Two of these plates form the pistol grip of a children's grabber, with the lever swinging between them. Take the lever's pivot as zero, x rearward, z up.

- Pivot: an M3 bolt clamps both plates against a spacer 13 mm long.
- Spine: 4 mm thick, top face at z = -23, tail at x = -42.5. Each plate has a slot there from x = -66.5 to -49.25, 4.05 mm wide. It must go in from above, take a forward pull and not lift. Glue is allowed.
- Tie: a cross piece with tabs 15 × 4 mm, centred at (87, -47) and turned -45°.
- Rubber band: 1.6 mm wide, caught below the spine at (-61.5, -30.5) and pulling rearward with up to 3 N.

The hardest squeeze pulls the pair forward with 185 N. The child's palm rests on the upper rear edge, so that edge must be comfortable. Dry indoor use; 1,000 plates a year; no tooling.

The spine's slot is 4.05 mm wide, so the plate is 4 mm birch plywood. It is laser-cut, which needs no tool and gives the tie's slot square corners.

The tab is 12 mm long in a slot of 17.25 mm. It drops in and slides 5 mm forward, until a 5 mm toe lies under the spine. The squeeze pulls the same way, so it seats the joint. Half of 185 N on the tab's front end is 93 / (4 × 4) = 6 MPa. A straight foot about 45 mm long stands on the spine and keeps the grip from rocking.

The band's hook is the lower end of the same tab, with a throat of 1.3 mm radius, so no extra piece is needed.

The back is a run of convex arcs, of 25 mm radius at the crown, then 250, 50 and 100 mm, with no corner along its length. Across the sheet, though, the laser leaves both edges of the back square, with no radius at all, and they would press into the palm. So both edges are sanded by hand to a 1 mm radius, from just ahead of the crown to the butt, which leaves 2 mm of flat between them and needs no tooling. The foot stays square, to stand on its full width. The butt ends in a 9 mm radius. The bolt hole is 3.1 mm, close on M3.

The part in CadQuery (millimetres):

```python
"""Grip plate, drawn flat: the lever's pivot is the origin, x runs rearward, and y is the brief's z.

LEVER_PIVOT and the figures of the tab and its throat count from the front end of the spine's top face.
"""

import math
import cadquery as cq

SHEET = 4  # birch plywood, picked at 3.8 to 4.1
TAB_PLAY = 0.05  # glue line across a slot, which is cut to the measured sheet of each batch
TAB_GRIP = 0.05  # a tab is this much longer than its slot: pushed home, it stands fast while its glue sets
BOLT_HOLE_D = 3.1  # close on an M3 bolt
LEVER_PIVOT = cq.Vector(161.5, 23)
GRIP_TAB_START, GRIP_TAB_END, GRIP_TOE = 95, 107, 5
KEY_TAB = 15
GRIP_TIE_AT, GRIP_TIE_ANGLE = cq.Vector(87, -47), -45
GRIP_THROAT, GRIP_THROAT_R = cq.Vector(100, -7.5), 1.3
BACK_EDGE_R = 1  # the laser leaves the back's edges square; both are sanded round where the palm lies
BACK_FROM, BACK_BOX = cq.Vector(-10, -56), (115, 70, 4 * SHEET)  # holds the back, from just ahead of the crown to the butt
GRIP_RIM = [
    ((-91, -22), 1, 0),  # front corner, then the foot, which stands on the spine
    ((-46, -273), -250, 0),  # finger edge
    ((93, -54), 9, 100),  # butt
    ((38, -54), 50, 250),  # back, where the palm lies
    ((-1, -16.5), 25, 0),  # crown
    ((-87.5, -1.5), 2, 0),
]
GRIP_TAB_RIM = [
    ((GRIP_TAB_END, 0), 0, 0),
    ((GRIP_TAB_START, 0), 0, 0),
    ((GRIP_TAB_START, -SHEET), 0, 0),
    ((GRIP_TAB_START - GRIP_TOE + 1, -SHEET - 1), 1, 0),  # toe, under the spine
    ((GRIP_TAB_START, -6.5), 2, 0),
    (GRIP_THROAT, -GRIP_THROAT_R, 0),
    ((98, -10.5), 1, 8),  # band hook
    ((GRIP_TAB_END - 4, -7.5), 4, 0),
]


def turned(point, angle):
    cos, sin = math.cos(math.radians(angle)), math.sin(math.radians(angle))
    return cq.Vector(point.x * cos - point.y * sin, point.x * sin + point.y * cos)


def heading(vector):
    return math.degrees(math.atan2(vector.y, vector.x))


def meet(a, radius_a, b, radius_b, side):
    """Where two circles cross: left of the line from a to b (side 1), or right of it (-1)."""
    span = (b - a).Length
    angle = math.degrees(math.acos((radius_a**2 + span**2 - radius_b**2) / (2 * radius_a * span)))
    return a + turned(cq.Vector(radius_a, 0), heading(b - a) + side * angle)


def tangent_points(corner, following):
    """The two ends of the edge that leaves one round corner and runs into the next."""
    a, radius_a, sweep = cq.Vector(corner[0]), corner[1], corner[2]
    b, radius_b = cq.Vector(following[0]), following[1]
    if sweep:
        centre = meet(a, abs(sweep - radius_a), b, abs(sweep - radius_b), math.copysign(1, sweep))
        return (
            a + (a - centre) * (radius_a / (sweep - radius_a)),
            b + (b - centre) * (radius_b / (sweep - radius_b)),
        )
    outward = turned((b - a).normalized(), -math.degrees(math.acos((radius_a - radius_b) / (b - a).Length)))
    return a + outward * radius_a, b + outward * radius_b


def outline(rim):
    """A closed wire of tangent lines and arcs."""
    followers = rim[1:] + rim[:1]
    edges = [tangent_points(corner, following) for corner, following in zip(rim, followers)]
    wire = cq.Workplane("XY").moveTo(edges[0][0].x, edges[0][0].y)
    for corner, following, edge, after in zip(rim, followers, edges, edges[1:] + edges[:1]):
        end = edge[1]
        wire = wire.radiusArc(end, -corner[2]) if corner[2] else wire.lineTo(end.x, end.y)
        if following[1]:
            wire = wire.tangentArcPoint(after[0], relative=False)
    return wire.close()


def tab_slot(length):
    """The push-fit slot for a tab of that length, along x."""
    return cq.Workplane("XY").rect(length - TAB_GRIP, SHEET + TAB_PLAY)


grip = (
    outline(GRIP_RIM)
    .extrude(SHEET)
    .union(outline(GRIP_TAB_RIM).extrude(SHEET).translate(LEVER_PIVOT * -1))
    .cut(
        tab_slot(KEY_TAB)
        .extrude(SHEET)
        .rotate((0, 0, 0), (0, 0, 1), GRIP_TIE_ANGLE)
        .translate(GRIP_TIE_AT)
    )
    .cut(cq.Workplane("XY").circle(BOLT_HOLE_D / 2).extrude(SHEET))
)

# The back is rounded by itself: a fillet runs on along tangent edges, and would take the foot too
back_box = cq.Workplane("XY").box(*BACK_BOX, centered=(False, False, True)).translate(BACK_FROM)
back = (
    grip.intersect(back_box)
    .edges("%CIRCLE")
    .edges(">Y")
    .fillet(BACK_EDGE_R)  # runs on from the crown
)

result = grip.cut(back_box).union(back)
```
